- Turns the drive through 90° at 1:1 inside a prosthetic finger's knuckle. One design should serve on both shafts.
- Datum: the point where the two shaft axes cross.
- Each shaft is 2 mm across, with a flat 0.7 mm from its axis, and ends 2.3 mm short of the datum.
- The worm shaft has a shoulder 4.5 mm from the datum, and a fixed face lies at 4.6 mm.
- Room round each axis: 7.8 mm in diameter.
- Torque: up to 0.2 N m at motor stall, many times a day. Speed: up to 475 rpm.
- Greased, closed in, dry.
- 2,000 a year.

The room sets the size. Sixteen teeth of module 0.4 give a pitch diameter of 6.4 mm and about 7.0 mm over the tips, which leaves 0.4 mm all round. With equal gears at 90° the pitch cone is 45°, so the same piece fits both shafts.

The teeth are 1.5 mm long. At 0.2 N m and a mean radius of 2.7 mm they carry 75 N, or roughly 460 MPa at the root of one tooth. That calls for hardened steel: 42CrMo4 at 48 HRC.

Cutting bevel teeth this small one gear at a time is slow, and 2,000 identical pieces a year can carry a tool, so the gear is metal injection moulded. The heel ends on the back cone, where the tool parts. A 4.4 mm hub runs back to the shaft's shoulder at 4.5 mm.

The D-shaped bore has 0.02 mm of room round the shaft for adhesive, and its flat carries the torque. At the toe about 0.8 mm of metal remains between bore and tooth root.

The model, in FreeCAD:

```python
"""Mitre gear. The pitch cone's apex is the origin."""

import math
import FreeCAD as App
import Part
from FreeCAD import Vector

PRESSURE = 20
MITRE_MODULE, MITRE_TEETH, MITRE_TOE, MITRE_BACK, MITRE_HUB = 0.4, 16, 2.3, 4.5, 4.4  # toe and back from the apex
MITRE_BACKLASH = 0.04
SHAFT_D = 2
SHAFT_FLAT = 0.7


def polar(r, degrees):
    return (r * math.cos(math.radians(degrees)), r * math.sin(math.radians(degrees)))


def turned(profile):
    """Revolves (diameter, z) corners about Z."""
    points = [Vector(d / 2, 0, z) for d, z in profile]
    face = Part.Face(Part.makePolygon(points + points[:1]))
    return face.revolve(Vector(0, 0, 0), Vector(0, 0, 1), 360)


def steps(a, b, count):
    return [a + (b - a) * k / count for k in range(count + 1)]


def tooth_half_angle(module, teeth, r, backlash):
    """Half of an involute tooth's thickness at radius r, in degrees."""
    pitch, pressure = module * teeth / 2, math.radians(PRESSURE)
    here = math.acos(min(1, pitch * math.cos(pressure) / r))
    return math.degrees((math.pi * module / 2 - backlash) / (2 * pitch) + math.tan(pressure) - pressure - math.tan(here) + here)


def spline(points):
    curve = Part.BSplineCurve()
    curve.interpolate(points)
    return curve.toShape()


def toothed(teeth, flank, z):
    """A gear's outline at height z from one flank: (radius, half angle) from root to tip."""
    edges = []
    for k in range(teeth):
        up, down, following = ([Vector(*polar(r, 360 * n / teeth + side * a), z) for r, a in flank] for n, side in ((k, -1), (k, 1), (k + 1, -1)))
        edges += [spline(up), Part.makeLine(up[-1], down[-1]), spline(down[::-1]), Part.makeLine(down[0], following[0])]
    return Part.Wire(edges)


cone, virtual = MITRE_MODULE * MITRE_TEETH / math.sqrt(2), MITRE_TEETH * math.sqrt(2)
heights = steps(-1.25 * MITRE_MODULE, MITRE_MODULE, 3)
flank = [((cone + h) / (cone - h), math.sqrt(2) * tooth_half_angle(MITRE_MODULE, virtual, cone + h, MITRE_BACKLASH)) for h in heights]
heel = MITRE_MODULE * MITRE_TEETH

gear = Part.makeLoft([toothed(MITRE_TEETH, [(k * z, a) for k, a in flank], -z) for z in (1.5, 5)], True, True)
blank = turned([(0, -MITRE_BACK), (MITRE_HUB, -MITRE_BACK), (MITRE_HUB + 0.1, -heel / 2 - 0.5), (heel - 1, -heel / 2 - 0.5), (heel + 1, -heel / 2 + 0.5),
                (5.2, -1.7), (4, -MITRE_TOE), (0, -MITRE_TOE)])
# half a pitch round, so that the blank's seam lies in a gap and splits no tooth
blank = blank.rotated(Vector(0, 0, 0), Vector(0, 0, 1), 180 / MITRE_TEETH)
gear = gear.common(blank)

bore = Part.makeCylinder(SHAFT_D / 2 + 0.02, MITRE_BACK, Vector(0, 0, -MITRE_BACK))
bore = bore.cut(Part.makeBox(SHAFT_D, 2 * SHAFT_D, MITRE_BACK, Vector(SHAFT_FLAT + 0.02, -SHAFT_D, -MITRE_BACK)))
gear = gear.cut(bore)

result = gear
Part.show(result)
```
